A rudder pushrod of 0.7 mm wire hooks into this control arm, at 15 mm from the servo's axis or at shorter settings down to 7 mm. The arm fits a steel spline of 21 teeth, 4.8 mm over the tips and 4.3 mm at the roots, 3 mm long, and is held by an M2 screw with a 3 mm head. Taking the spline's end as datum, a fixed collar 6.9 mm across lies 3 mm below, and a boss 5.7 mm off the axis rises to 2.7 mm below. Stall torque is 0.226 N m, with a third of that lasting. It works in spray; 100,000 a year.

The arm has to grip a fine steel spline and let a wire hook swivel, so it is moulded in PA6, which is tough and slides well on wire. Moulding also gives the 21 teeth without cutting.

Five 0.8 mm holes stand at 7, 9, 11, 13 and 15 mm. The arm is 1.5 mm thick and tapers from 4.6 mm wide at the axis to a 1.9 mm tip radius. With 15 N at the outer hole, the bending beside the hub is 15 × 11.5 / 4.86 = 35 MPa. Wet nylon is near its limit there, but the lasting load gives only a third of that. Radii of 2 mm blend arm into hub.

The hub is 7 mm across and 3.6 mm high. A 0.8 mm web rests on the spline's end under the screw, which leaves 0.2 mm over the collar. The arm sits at the top of the hub, so it sweeps 2 mm above the boss. A cone at the socket's mouth guides it onto the teeth.

CAD program (FreeCAD, mm):

```python
"""Horn. Single arm along +x; the top face is z = 0."""

import math
import FreeCAD as App
import Part
from FreeCAD import Vector

DRAFT = 0.5  # degrees, on the mouldings
CHAMFER = 0.1
EDGE_R = 0.25
SPLINE_TEETH = 21
SPLINE_D = 4.8
SPLINE_ROOT_D = 4.3
HUB_D, HUB_H, HUB_WEB, HUB_HOLE_D = 7, 3.6, 0.8, 2.2
ARM_T, ARM_ROOT_W, ARM_TIP_R, ARM_BLEND_R = 1.5, 4.6, 1.9, 2
REACH, ARM_HOLES, ARM_HOLE_PITCH, ARM_HOLE_D = 15, 5, 2, 0.8


def polar(radius, degrees):
    return Vector(radius * math.cos(math.radians(degrees)), radius * math.sin(math.radians(degrees)), 0)


def spline_outline(clearance=0):
    """The serrations of the servo's steel spline, with the clearance added to both diameters."""
    pitch = 360 / SPLINE_TEETH
    tip_r, root_r = (SPLINE_D + clearance) / 2, (SPLINE_ROOT_D + clearance) / 2
    tooth = [(root_r, -0.4), (tip_r, -0.1), (tip_r, 0.1), (root_r, 0.4)]
    points = [polar(r, (k + part) * pitch) for k in range(SPLINE_TEETH) for r, part in tooth]
    return Part.Face(Part.makePolygon(points + points[:1]))


def plan_outline():
    """Hub and arm seen from above, with the blends between them."""
    hub_r = HUB_D / 2
    slope = math.degrees(math.atan2(ARM_TIP_R - ARM_ROOT_W / 2, REACH))
    along, across = polar(1, slope), polar(1, slope + 90)

    # The blend's centre is ARM_BLEND_R away from both the hub and the arm's side
    reach = hub_r + ARM_BLEND_R
    rise = ARM_ROOT_W / 2 * across.y + ARM_BLEND_R
    centre = along * math.sqrt(reach**2 - rise**2) + across * rise
    on_hub = centre * (hub_r / reach)
    on_arm = centre - across * ARM_BLEND_R
    bisector = across + centre * (1 / reach)
    middle = centre - bisector * (ARM_BLEND_R / bisector.Length)
    tip = Vector(REACH, ARM_TIP_R, 0)

    def opposite(p):
        return Vector(p.x, -p.y, p.z)

    curves = [
        Part.Arc(on_hub, Vector(-hub_r, 0, 0), opposite(on_hub)),
        Part.Arc(opposite(on_hub), opposite(middle), opposite(on_arm)),
        Part.LineSegment(opposite(on_arm), opposite(tip)),
        Part.Arc(opposite(tip), Vector(REACH + ARM_TIP_R, 0, 0), tip),
        Part.LineSegment(tip, on_arm),
        Part.Arc(on_arm, middle, on_hub),
    ]
    return Part.Face(Part.Wire([c.toShape() for c in curves]))


def level(z):
    return Vector(0, 0, z)


spline = spline_outline(clearance=0.02)

horn = plan_outline().extrude(level(-ARM_T))
hub_depth = HUB_H - ARM_T
hub_end_r = HUB_D / 2 - hub_depth * math.tan(math.radians(DRAFT))
hub = Part.makeCone(HUB_D / 2, hub_end_r, hub_depth, level(-ARM_T), Vector(0, 0, -1))
horn = horn.fuse(hub).removeSplitter()
horn = horn.makeFillet(EDGE_R, [e for e in horn.Edges if e.CenterOfMass.z > -1e-4])

horn = horn.cut(spline.translated(level(-HUB_WEB)).extrude(level(HUB_WEB - HUB_H)))
horn = horn.cut(Part.makeCone(SPLINE_D / 2 + CHAMFER, SPLINE_ROOT_D / 2 - CHAMFER, 0.45, level(-HUB_H)))
horn = horn.cut(Part.makeCylinder(HUB_HOLE_D / 2, HUB_H + 2, level(-HUB_H - 1)))
for k in range(ARM_HOLES):
    x = REACH - k * ARM_HOLE_PITCH
    horn = horn.cut(Part.makeCylinder(ARM_HOLE_D / 2, ARM_T + 2, Vector(x, 0, -ARM_T - 1)))

result = horn
Part.show(result)
```
